The electronics bay of a driverless truck needs a coloured lid that one person can lift off. 300 a year; no closed mould is available for it.

Take y from the truck's tail and z from the ground. The lid fills the gap between the tail cover, which ends at y 368, and the deck, which starts at y 712 with its top at z 1,020. Side walls stand 440.5 mm either side of the centre line; their top edge rises from z 987 in front to 1,020 at the rear. The tail cover's roof is 1,047 mm high there, flat to 380 mm from the centre, then falling toward the sides.

Two steel ears end at z 1,042, at x ±300, y 431, each with an M6 thread from above. Two rests at x about ±356 carry the rear edge at z 987. Wiring stands up to z 985. People will lean on it.

A shell 876 mm wide without a closed mould points to vacuum forming, and ABS forms well and comes in the body's colour. The sides and ends have 1.1° of draft so the shell leaves its form, and the edges of the ends have 9 mm radii so the sheet doesn't thin too far.

The lid runs from y 372 to 710, with 4 mm to the tail cover and 2 to the deck. At the sides it has 2.5 mm to each wall, which makes it 876 mm wide. At 880 mm it would have only 0.5 mm a side, and that is too little: 20 °C of warming widens the ABS by about 1.4 mm more than the steel, and a formed shell of this size can vary by a millimetre besides, so the lid would jam. Its front nearly matches the cover's roof. The shoulders climb from z 992 to 1,020 along the side walls, and the middle swells by 3 mm in front and 12 at the rear.

It is nearly flat between its supports and gets leaned on, so the wall is 5 mm. Its stiffness under a person's weight is to be tested.

With that wall the underside meets the ears at z 1,042. Two 8.5 mm holes there take metal sleeves, which carry the screws' preload past the plastic. The rear edge simply rests, so two screws free the lid.

CAD program (CadQuery, mm):

```python
"""Lid."""

import math
import cadquery as cq

T13 = 12.7
SIDES = (1, -1)
BULKHEAD_Y = 425
LID_WALL = 5
LID_HALF = 438  # 2.5 clear of each side wall, for warming and the forming tolerance
DRAFT = 1.1  # degrees, on the sides and ends
ROOF_FLAT = 380
LID_Z, LID_Y, LID_END = 987, 372, 710
LID_SCREW = 300
LID_SLEEVE_D = 8


def tan(degrees):
    return math.tan(math.radians(degrees))


def mirrored(half):
    """A whole outline from its right half."""
    return [*half, *[(-p[0], *p[1:]) for p in reversed(half) if p[0]]]


def outline(y, points):
    """A wire in the plane of x and z at this y, from corners (x, z) or (x, z, radius)."""
    face = cq.Face.makeFromWires(cq.Wire.makePolygon([cq.Vector(p[0], y, p[1]) for p in points], close=True))
    for p in points:
        if len(p) > 2 and p[2]:
            corner = cq.Vector(p[0], y, p[1])
            nearest = min(face.Vertices(), key=lambda v: (v.Center() - corner).Length)
            face = face.fillet2D(p[2], [nearest])
    return face.outerWire()


LID_TOP = 1047


def lid_body(inset):
    foot, lean = LID_Z - 40, lambda z: inset + (z - LID_Z) * tan(DRAFT)

    def section(y, shoulder, swell):
        top, slope = LID_TOP - inset, math.atan2(LID_TOP - shoulder, LID_HALF - ROOF_FLAT)
        return outline(y, mirrored([
            (LID_HALF - lean(foot), foot),
            (LID_HALF - lean(shoulder), shoulder - inset * math.tan(math.pi / 4 - slope / 2), 16 - inset),
            (ROOF_FLAT - inset * math.tan(slope / 2), top, 40 - inset),
            (265, top, 60 + inset),
            (215, top + swell, 60 - inset),
        ]))

    ends = (
        cq.Workplane("YZ")
        .polyline([
            (LID_Y + lean(foot), foot),
            (LID_END - lean(foot), foot),
            (LID_END - lean(1100), 1100),
            (LID_Y + lean(1100), 1100),
        ])
        .close()
        .extrude(500, both=True)
    )
    loft = cq.Solid.makeLoft([section(LID_Y - 2, 992, 3), section(LID_END + 2, 1020, 12)], True)
    return (
        cq.Workplane(obj=loft)
        .intersect(ends)
        .faces("<Y or >Y")
        .edges()
        .filter(lambda e: e.Center().z > foot + 1)
        .fillet(9 - inset)
    )


above_rim = cq.Workplane("XY", origin=(0, 550, LID_Z)).rect(1000, 500).extrude(1100 - LID_Z)

screw_holes = (
    cq.Workplane("XY", origin=(0, BULKHEAD_Y + T13 / 2, LID_TOP + 1))
    .pushPoints([(s * LID_SCREW, 0) for s in SIDES])
    .circle((LID_SLEEVE_D + 0.5) / 2)
    .extrude(-10)
)

result = lid_body(0).cut(lid_body(LID_WALL)).intersect(above_rim).cut(screw_holes)
```
